Four posts hang from the rising carrier of a shelf lift and keep it level when the shelf is loaded off centre. Depths are from the carrier's top face with the lift down. The carrier is 15 mm thick; at each post it has a 30 mm hole and six M6 threads on a 41 mm circle. The post slides in two PTFE-lined bushes of 25 mm bore, at 16 to 41 mm and at 79 to 104 mm, in a fixed sleeve that ends at 104 mm. The carrier rises 60 mm, and a 4 mm washer screwed to the post's lower end has to stop it 1 mm beyond that. A table turns 24 mm above the carrier, and a gear ring 29 mm from the post's axis. Each post takes up to 180 Nm of bending but no lifting force. Dusty air, frequent strokes, 800 posts a year.

The carrier's hole is 5 mm larger than the post, so that each post can settle in its bushes before it is fixed. The hole gives no support, so all the bending goes through a head: 54 mm wide, 10 thick, held by six M6 screws.

I turn post and head in one piece from pre-hardened 42CrMo4. At the root, 180 Nm on a shank of 24.96 mm gives 180,000/1,527 = 118 MPa. The load changes side as shelves change, so the corner has a 2 mm radius. It reaches 14.48 mm from the axis and the hole's edge lies at 15 mm, which leaves 0.52 mm, more than the 0.3 mm by which the 6.6 mm screw holes let the post settle. A 2.5 mm radius would leave only 0.02 mm; beyond that the corner would ride on the hole's edge and the head wouldn't lie flat. The smaller radius raises the stress peak in the corner by only some 7%.

The bushes are 63 mm apart between middles, so each takes 2.9 kN, or 4.6 MPa. The shank is induction-hardened, ground to f7 and hard-chromed, as dust in the lining would score soft steel.

The length follows from the stop: 104 mm to the sleeve's end plus 61 mm makes 165 mm. An M8 thread in the end, 20 mm deep, holds the washer.

The model, in FreeCAD:

```python
"""Guide post."""

import math
import FreeCAD as App
import Part
from FreeCAD import Vector

CLEAR = {3: 3.4, 4: 4.5, 5: 5.5, 6: 6.6, 8: 9}  # ISO 273 medium
PITCH = {3: 0.5, 4: 0.7, 5: 0.8, 6: 1, 8: 1.25}
LEAD_IN = 0.5


def circle_of(circle, count, first=0, centre=(0, 0)):
    """Evenly spaced points on a bolt circle."""
    turns = [math.radians(first + 360 * k / count) for k in range(count)]
    return [(centre[0] + circle / 2 * math.cos(t), centre[1] + circle / 2 * math.sin(t)) for t in turns]


STROKE, OVERTRAVEL = 60, 1
PLATFORM_Z, PLATFORM_THICK = 148, 20
PLATFORM_TOP = PLATFORM_Z + PLATFORM_THICK
CARRIER_Z, CARRIER_THICK = 193, 15
POST_D, POST_HEAD, POST_ROOT_R, POST_BOLTS = 25, (54, 10), 2, (41, 6, 0)  # the root stays clear of the carrier's 30 mm hole as the post settles
POST_PLAY = 0.04  # f7
SLEEVE_DROP = 64
SLEEVE_RISE = CARRIER_Z - PLATFORM_TOP - OVERTRAVEL
POST_LENGTH = CARRIER_THICK + SLEEVE_RISE + SLEEVE_DROP + STROKE + 2 * OVERTRAVEL


def tapped(d, depth, base, direction):
    """The cutters of a blind thread, which is drilled three pitches deeper."""
    return [
        Part.makeCylinder(across / 2, deep, base, direction)
        for across, deep in ((d, depth), (tap_drill(d), depth + 3 * PITCH[d]))
    ]


def tap_drill(d):
    return round(d - PITCH[d] + 0.01, 1)


def post_profile():
    """The face (radius, z) that is revolved about z."""
    r, head, top, c = (POST_D - POST_PLAY) / 2, POST_HEAD[0] / 2, POST_HEAD[1], LEAD_IN
    root = POST_ROOT_R
    points = [
        (r + root, 0), (head, 0), (head, top - c), (head - c, top), (0, top),
        (0, -POST_LENGTH), (r - 1, -POST_LENGTH), (r, 1 - POST_LENGTH), (r, -root),
    ]
    outline = Part.makePolygon([Vector(x, 0, z) for x, z in points])
    bend = root * (1 - math.sqrt(0.5))
    root_arc = Part.Arc(Vector(r, 0, -root), Vector(r + bend, 0, -bend), Vector(r + root, 0, 0))
    return Part.Face(Part.Wire(outline.Edges + [root_arc.toShape()]))


post = post_profile().revolve(Vector(0, 0, 0), Vector(0, 0, 1), 360)
for cutter in tapped(8, 20, Vector(0, 0, -POST_LENGTH), Vector(0, 0, 1)):
    post = post.cut(cutter)
for x, y in circle_of(*POST_BOLTS):
    post = post.cut(Part.makeCylinder(CLEAR[6] / 2, POST_HEAD[1] + 2, Vector(x, y, -1)))

result = post
Part.show(result)
```
